In our thermal cycler's lid a knob turns this screw, which lowers a plate onto the tube caps. Clockwise must lower it, by 12 mm in about 8 turns, and it must stay where it is left. The caps push the screw up with as much as 300 N. Torque is up to 0.5 N m, and the area is warm and greased.

Heights are from the top of the brass bearing:

- **Bearing:** 10 mm bore, 5 mm long. Below it is a recess 17.2 mm wide and 3.5 mm deep, with a 1 mm thrust washer.
- **Nut:** brass, M10 thread, from 8.5 to 21 mm down when raised. It cannot turn.
- **Knob's retaining ring:** 14.2 mm bore, from 0.6 to 2.6 mm up; it runs on the screw.
- **Clutch disc:** 2 mm thick, seated 2.6 mm up, bore 10.2 mm with flats 8.2 mm apart.
- **Override blade:** 8 x 3.2 mm, comes down to 7.5 mm up. A 3.6 mm return spring under it stands 1 mm up.

Room: 28.5 mm down, 10.3 mm up. Yearly: 3,000.

For a clockwise turn to lower the nut, the thread is left-handed. A pitch of 1.5 mm gives 12 mm in 8 turns. Its slope, 1.5 / (π x 9) = 0.05, is below greased friction of about 0.11, so the load cannot turn it back.

The screw is turned from stainless 303, which machines well and runs on the brass nut and bearing. The 17 mm thread ends 28 mm down, just inside the room, and keeps over 6 mm of full thread in the lowered nut.

The 9.94 mm journal is held between a 14 mm collar above the bearing and a circlip below the thrust washer. The upward load passes through the circlip's groove, 9.6 mm in diameter: 300 N / 5.2 mm² = 58 MPa.

The collar also seats the clutch disc and guides the knob's ring. Above it, flats 8 mm apart drive the disc, and a second circlip holds it down. The top has a 3.5 mm slot for the blade and a 4 mm bore, 9 mm deep, for its spring.

The part in OpenSCAD (millimetres):

```openscad
// Lead screw. M10, with flats for the clutch disc and a slot for the override pin.
// Its lower end is at z = 0 and the top of the bearing at z = 28.
// The heights among the constants are from the bench, 213 mm below the screw's lower end.

$fn = 96;
eps = 0.01;

SIDES = [-1, 1];
GAP = 0.3;
BLADE = [8, 3.2];
OVERRIDE = 3;
DISC_Z = 243.6;
DISC_T = 2;
DISC_FLATS = 8;
SCREW_D = 10;
SCREW_Z = 213;
THREAD_L = 17;
SCREW_TOP = 251;
COLLAR_D = 14;
BEARING_Z = [236, 241];
PIN_SEAT = SCREW_TOP - 9;

// A round piece from its (radius, z) corners.
module turned(profile) {
    rotate_extrude() polygon(profile);
}

function lowered(profile, z) = [for (p = profile) [p[0], p[1] - z]];

R = SCREW_D / 2;
CLIP_ZS = [BEARING_Z[0] - 2.1, DISC_Z + DISC_T];
CLIP_R = 4.8;
CLIP_SLOT = 1.1;
RELIEF_Z = SCREW_Z + THREAD_L;
JOURNAL = R - 0.03;
SPINDLE = lowered([
    [0, SCREW_Z], [R - 1, SCREW_Z], [R, SCREW_Z + 1], [R, RELIEF_Z],
    [4, RELIEF_Z], [4, RELIEF_Z + 3], [JOURNAL, RELIEF_Z + 3],
    [JOURNAL, CLIP_ZS[0]], [CLIP_R, CLIP_ZS[0]],
    [CLIP_R, CLIP_ZS[0] + CLIP_SLOT], [JOURNAL, CLIP_ZS[0] + CLIP_SLOT],
    [JOURNAL, BEARING_Z[1] + 0.1], [COLLAR_D / 2, BEARING_Z[1] + 0.1],
    [COLLAR_D / 2, DISC_Z], [JOURNAL, DISC_Z],
    [JOURNAL, CLIP_ZS[1]], [CLIP_R, CLIP_ZS[1]],
    [CLIP_R, CLIP_ZS[1] + CLIP_SLOT], [JOURNAL, CLIP_ZS[1] + CLIP_SLOT],
    [JOURNAL, SCREW_TOP], [2, SCREW_TOP], [2, PIN_SEAT], [0, PIN_SEAT]
], SCREW_Z);
BLADE_SLOT = BLADE[1] + GAP;

module screw() {
    difference() {
        turned(SPINDLE);

        // flats for the clutch disc
        for (s = SIDES)
            translate([s * (DISC_FLATS / 2 + 2) - 2, -SCREW_D / 2, DISC_Z - SCREW_Z])
                cube([4, SCREW_D, SCREW_D]);

        // slot for the override pin
        translate([-SCREW_D / 2, -BLADE_SLOT / 2, SCREW_TOP - SCREW_Z - (OVERRIDE - 0.5)])
            cube([SCREW_D, BLADE_SLOT, OVERRIDE - 0.5 + eps]);
    }
}

screw();
```
